Each phase of a 400 V cabinet arrives on one 35 mm2 wire with 68 A and must leave on up to five 10 mm2 wires, every wire with a ferrule and a clamp of its own. The conductor that joins them lies in an insulating pocket 25.4 mm wide, 50.4 mm long and 30 mm deep, one of three at 32 mm pitch. Measured from the pocket's floor, ports at its upper end admit three wires at 7 mm and two at 21 mm, and a port at the lower end admits the supply at 17 mm; hexagon keys come in through the front cover, 19 and 1 mm above the pocket's middle for the outgoing clamps and 17 mm below it for the supply; all clamps must stay reachable with the wires in place, in air up to 55 C; the yearly need is 3,000.

Room for clamps decides this part, not current. Even at the lower clamps, where holes and threads take the most, about 240 mm2 remain: 68 / 240 = 0.28 A/mm2.

Five 5.2 mm holes at 8.5 mm pitch would need 4 x 8.5 + 5.2 = 39 mm, more than the pocket's 25 mm. So the outlets lie in two tiers, three below and two above. The upper tier ends 18 mm further back, which opens the lower screws to the front. The upper wires are offset by half a pitch, and a 2 mm key passes between them.

The outlet holes are 12 mm deep with M4 screws. The supply's hole is 9 mm wide and 16 mm deep under an M8 screw, with 8.5 mm of brass above it for the thread.

I saw the blank from free-cutting brass bar, mill the step, and drill and tap the rest. Tin keeps the contact faces from tarnishing.

CAD program (CadQuery, mm):

```python
"""Distribution bar."""

import math
import cadquery as cq

BAR_W = 25
BAR_H = 30
BAR_HALF = 25
BAR_BITE = 1
BAR_TIERS = [(BAR_HALF, 15, 7, 3), (7, BAR_H, 21, 2)]  # end, top, level and number of outlets; a key reaches the lower screws between the upper wires
BAR_OUTLET, BAR_OUTLET_PITCH, BAR_OUTLET_DEEP, BAR_SCREW_INSET = 5.2, 8.5, 12, 6
BAR_INLET, BAR_INLET_Z, BAR_INLET_DEEP, BAR_RUN_OUT = 9, 17, 16, 1.3
OUTLET_SCREW = (4, 6)
INLET_SCREW = (8, 8)
DRILL_POINT = 140


def drill_point(d, angle=DRILL_POINT):
    return d / 2 / math.tan(math.radians(angle / 2))


def drilled(d, deep, angle=DRILL_POINT):
    """A blind hole from the origin downward, which ends in the drill's point."""
    return (
        cq.Workplane("XZ")
        .polyline([(0, 0), (d / 2, 0), (d / 2, -deep), (0, -deep - drill_point(d, angle))])
        .close()
        .revolve(360, (0, 0, 0), (0, 1, 0))
    )


def grid(pitch, count=(2, 2)):
    return [((i - (count[0] - 1) / 2) * pitch[0], (j - (count[1] - 1) / 2) * pitch[1]) for j in range(count[1]) for i in range(count[0])]


BAR_OUTLETS = [(x, end, top, level) for end, top, level, count in BAR_TIERS for x, _ in grid((BAR_OUTLET_PITCH, 0), (count, 1))]
BAR_SCREWS = [(x, end - BAR_SCREW_INSET, level + BAR_OUTLET / 2 - BAR_BITE) for x, end, _, level in BAR_OUTLETS]  # x, y, tip
BAR_INLET_SCREW = (0, BAR_INLET_DEEP / 2 - BAR_HALF)

steps, low = [], 0
for end, top, _, _ in BAR_TIERS:
    steps, low = steps + [(end, low), (end, top)], top

bar = (
    cq.Workplane("YZ")
    .polyline([(-BAR_HALF, 0), *steps, (-BAR_HALF, BAR_H)])
    .close()
    .extrude(BAR_W / 2, both=True)
)

outlet = drilled(BAR_OUTLET, BAR_OUTLET_DEEP).rotate((0, 0, 0), (1, 0, 0), -90)
for x, end, _, level in BAR_OUTLETS:
    bar = bar.cut(outlet.translate((x, end, level)))

for x, y, tip in BAR_SCREWS:
    screw = (
        cq.Workplane("XY", origin=(x, y, BAR_H))
        .circle(OUTLET_SCREW[0] / 2)
        .extrude(tip - BAR_RUN_OUT - BAR_H)
    )  # M4
    bar = bar.cut(screw)

inlet = drilled(BAR_INLET, BAR_INLET_DEEP).rotate((0, 0, 0), (1, 0, 0), 90)
bar = bar.cut(inlet.translate((0, -BAR_HALF, BAR_INLET_Z)))

inlet_screw = (
    cq.Workplane("XY", origin=(*BAR_INLET_SCREW, BAR_H))
    .circle(INLET_SCREW[0] / 2)
    .extrude(BAR_INLET_Z + 1 - BAR_H)
)  # M8
bar = bar.cut(inlet_screw)

result = bar
```
